Three surge arresters on a 10 kV switch frame need a common earth conductor under their feet. If an arrester fails, this conductor carries the fault.

Take the middle arrester as zero, along the frame's beam.

- Arresters at -230, 0 and +230 mm. Each has a 52 mm foot and is held by an M10 bolt from behind the beam.
- The arresters are 125 mm tall. Their heads must stand 130 mm from the beam's flat face.
- A copper down-conductor, 25.4 mm wide, lies on the same face with its near edge at +392 mm. The joint must carry the full fault current.
- The beam is 76 mm high.
- Fault: 12.5 kA for 1 s. No current in normal service.
- Unheated, ventilated enclosure.
- Quantity: 150 a year.

The arresters set the thickness: 130 less 125 leaves 5 mm. The fault sets the section. A copper flat of 25.4 x 5 mm has 127 mm², so 12.5 kA is 98 A/mm² and warms it by roughly 55 K in one second. At a bolt hole only 72 mm² remain, 174 A/mm², but over a few millimetres and under the arrester's foot. That spot belongs in the short-circuit test.

The bar matches the down-conductor in width and lies on the same face, so its square end butts against that conductor's edge for a weld. No bolted joint then sits in the fault path there.

It runs from -256 mm, flush with the outer arrester's foot, to +392 mm. Three 11 mm holes pass the M10 bolts. The bar is sawn from stock and drilled, without a bend.

The part in CadQuery (millimetres):

```python
"""Arrester bar. The three arresters stand on it."""

import cadquery as cq

INCH = 25.4
CLEAR = {5: 5.5, 6: 6.6, 8: 9, 10: 11, 12: 13.5, 16: 17.5, 20: 21}
PHASE = 230
PHASES = (-PHASE, 0, PHASE)
ARRESTER_CORE = 52
EARTH_BAR_W = INCH
EARTH_BAR_T = 5
EARTH_BAR_Y = 405


def copper_bar(start, end, hole):
    """An earthing bar along y on z = 0, with a hole at each pole."""
    return (
        cq.Workplane("XY")
        .center(0, (start + end) / 2)
        .rect(EARTH_BAR_W, end - start)
        .extrude(EARTH_BAR_T)
        .cut(
            cq.Workplane("XY")
            .pushPoints([(0, y) for y in PHASES])
            .circle(hole / 2)
            .extrude(EARTH_BAR_T)
        )
    )


ARRESTER_BAR_YS = (-PHASE - ARRESTER_CORE / 2, EARTH_BAR_Y - EARTH_BAR_W / 2)

result = copper_bar(*ARRESTER_BAR_YS, CLEAR[10])
```
